All leads from the control cabinet reach the robot through one box on the rear of its round stand. You design the box; its lid will be cut to match your rim.

The stand's skin is 710 mm across. Datum is its rearmost line at the box's centre: x across, y up, z outward. The skin has M6 threads at x ±56, y ±102, and a 56 mm cable hole at x 0, y −78, whose rubber bush also passes through your floor.

The lid carries a power socket (112 × 35 mm cut-out at x −45, y −70), a data socket (24 mm at x 70, y −70) and an M8 earth stud at x 110, y −20. The sockets reach 10 mm behind it. Inside, a 20 mm bundle must turn from socket to hose, and an M8 earth lug needs bare metal. The lid seals on 4 mm foam.

Stay within 310 × 280 mm and 125 mm outward. Coolant splashes; 400 a year.

The box has to fit a curved skin, seal at its lid and earth itself, which suits one aluminium casting. A356 is sand-cast round a core, and only the rim and the earth post are faced.

The body is 280 × 250 mm and its rim stands 110 mm out. The floor's inner face lies at z 9, which leaves about 94 mm behind the sockets for the bundle to turn. The side walls are 6 mm at the rim and lean inward toward the floor, so the rim is the widest part and both pattern and core draw.

At x ±56 the skin has already fallen away by 4.4 mm. Two upright saddles, shaped to the 355 mm radius, fill that gap under the four screws, so tightening them does not bend the floor. Their holes open inside the lid's seal, though, and the 0.3 mm gap round each dry screw would let in coolant that runs down the skin and creeps in behind the saddles. So the four screws are set with neutral-cure silicone in their holes and under their heads, and tightened before it cures. Whoever takes the box off must clean the screws and holes and seal them afresh.

Corner bosses take M5 lid screws in blind threads outside the foam's opening. The earth post ends at z 22, has an M8 thread and is masked from the powder coat.

CAD program (FreeCAD, mm):

```python
"""Junction box."""

import math
import FreeCAD as App
import Part
from FreeCAD import Vector

DRAFT, STOCK = 1.2, 3  # cast faces lean from their partings by the draft
PITCH = {3: 0.5, 4: 0.7, 5: 0.8, 6: 1, 8: 1.25, 10: 1.5, 12: 1.75, 14: 2, 16: 2, 20: 2.5, 50: 1.5}
TAP_DRILL = {3: 2.5, 4: 3.3, 5: 4.2, 6: 5, 8: 6.8, 10: 8.5, 12: 10.2, 14: 12, 16: 14, 20: 17.5}
CLEAR = {3: 3.4, 4: 4.5, 5: 5.5, 6: 6.6, 8: 9, 10: 11, 12: 13.5, 14: 15.5, 16: 17.5, 20: 22}


def corners(x, y):
    return [(x, y), (-x, y), (-x, -y), (x, -y)]


TUBE_D = 710
SMALL_THREAD = 13
JUNCTION = (280, 250, 110)
JUNCTION_WALL = 6
POST_Z = 22


def point_of(d):
    """The height of a 140 degree drill's point."""
    return d / 2 * math.tan(math.radians(20))


def tap_hole_depth(m, depth):
    return depth + 3 * PITCH[m]


def holes(z, points, d, depth, above=1):
    """Plain holes or flat-bottomed sinks."""
    return [Part.makeCylinder(d / 2, depth + above, Vector(x, y, z - depth)) for x, y in points]


def tapped(z, points, m, depth, above=1):
    """Blind threads, each with its tapping hole."""
    d, deep = TAP_DRILL[m], tap_hole_depth(m, depth)
    tools = []
    for x, y in points:
        thread = Part.makeCylinder(m / 2, depth + above, Vector(x, y, z - depth))
        drill = Part.makeCylinder(d / 2, deep, Vector(x, y, z - deep))
        point = Part.makeCone(0, d / 2, point_of(d), Vector(x, y, z - deep - point_of(d)))
        tools.append(thread.multiFuse([drill, point]))
    return tools


def outline(corner, z, x=0):
    """A closed wire with four like corners, from the points of the arcs around the first one."""
    runs = []
    for sx, sy in corners(1, 1):
        run = [Vector(x + sx * p.x, sy * p.y, z) for p in corner]
        runs.append(run if sx * sy > 0 else run[::-1])
    edges = []
    for run, following in zip(runs, runs[1:] + runs[:1]):
        for i in range(0, len(run) - 1, 2):
            edges.append(Part.Arc(run[i], run[i + 1], run[i + 2]).toShape())
        edges.append(Part.LineSegment(run[-1], following[0]).toShape())
    return Part.Wire(edges)


def drafted(section, z, depth, draft=DRAFT):
    """A section drawn down from z, narrowing by the draft."""
    inset = depth * math.tan(math.radians(draft))
    return Part.makeLoft([section(0, z), section(inset, z - depth)], True, True)


def oblong(w, h, radius, x=0):
    def section(inset, z):
        a, b, r = w / 2 - inset, h / 2 - inset, radius - inset
        k = r * (1 - math.sqrt(0.5))
        return outline([Vector(a, b - r, 0), Vector(a - k, b - k, 0), Vector(a - r, b, 0)], z, x)

    return section


TUBE_WAY = (0, -78, 56)  # the harness's way from the junction box
JUNCTION_HOLES = corners(56, 102)
LID_SCREWS = corners(JUNCTION[0] / 2 - 12, JUNCTION[1] / 2 - 12)
JUNCTION_FLOOR = 9
EARTH_POST = (110, -66)


def junction_mouth(inset, z):
    """The box's opening, running around the lid screws' bosses."""
    a = JUNCTION[0] / 2 - JUNCTION_WALL - inset
    b = JUNCTION[1] / 2 - JUNCTION_WALL - inset
    boss, r = Vector(*LID_SCREWS[0], 0), 10 + inset
    f = 8 - inset  # fillets between the walls and the bosses
    c1 = Vector(a - f, boss.y - math.sqrt((r + f) ** 2 - (boss.x - a + f) ** 2), 0)
    c2 = Vector(boss.x - math.sqrt((r + f) ** 2 - (boss.y - b + f) ** 2), b - f, 0)
    u1, u2 = (boss - c1) * (1 / (r + f)), (boss - c2) * (1 / (r + f))

    def between(u, v):
        middle = u + v
        return middle * (1 / middle.Length)

    return outline([
        Vector(a, c1.y, 0),
        c1 + between(Vector(1, 0, 0), u1) * f,
        c1 + u1 * f,
        boss - between(u1, u2) * r,
        c2 + u2 * f,
        c2 + between(Vector(0, 1, 0), u2) * f,
        Vector(c2.x, b, 0),
    ], z)


def junction_casting():
    w, h, deep = JUNCTION
    top = deep + STOCK
    casting = drafted(oblong(w, h, 14), top, top - 2)
    hollow = drafted(junction_mouth, top, top - JUNCTION_FLOOR, 1.6)
    floor_edges = [e for e in hollow.Edges if all(abs(v.Z - JUNCTION_FLOOR) < 1e-3 for v in e.Vertexes)]
    casting = casting.cut(hollow.makeFillet(3, floor_edges))
    post = Part.makeCone(10, 8.5, POST_Z + 2 - 5, Vector(*EARTH_POST, 5))
    saddles = [drafted(oblong(26, h - 16, 6, x), 4, 16, 3) for x, _ in JUNCTION_HOLES[:2]]
    casting = casting.multiFuse([post] + saddles).removeSplitter()
    tube = Part.makeCylinder(TUBE_D / 2, 400, Vector(0, -200, -TUBE_D / 2), Vector(0, 1, 0))
    way = Part.makeCone(TUBE_WAY[2] / 2 + 1, TUBE_WAY[2] / 2, 12, Vector(*TUBE_WAY[:2], 0))
    return casting.cut(tube).cut(way)


box = junction_casting()
rim = JUNCTION[2]
# the machining stock comes off the rim and the post
box = box.cut(Part.makeCylinder(250, 8, Vector(0, 0, rim)))
box = box.cut(Part.makeCylinder(10, 4, Vector(*EARTH_POST, POST_Z)))
tools = tapped(rim, LID_SCREWS, 5, 12)
tools += tapped(POST_Z, [EARTH_POST], 8, SMALL_THREAD)
tools += holes(JUNCTION_FLOOR, JUNCTION_HOLES, CLEAR[6], 25)  # inside the lid's seal: the screws are set with sealant, in the holes and under the heads
for tool in tools:
    box = box.cut(tool)

result = box
Part.show(result)
```
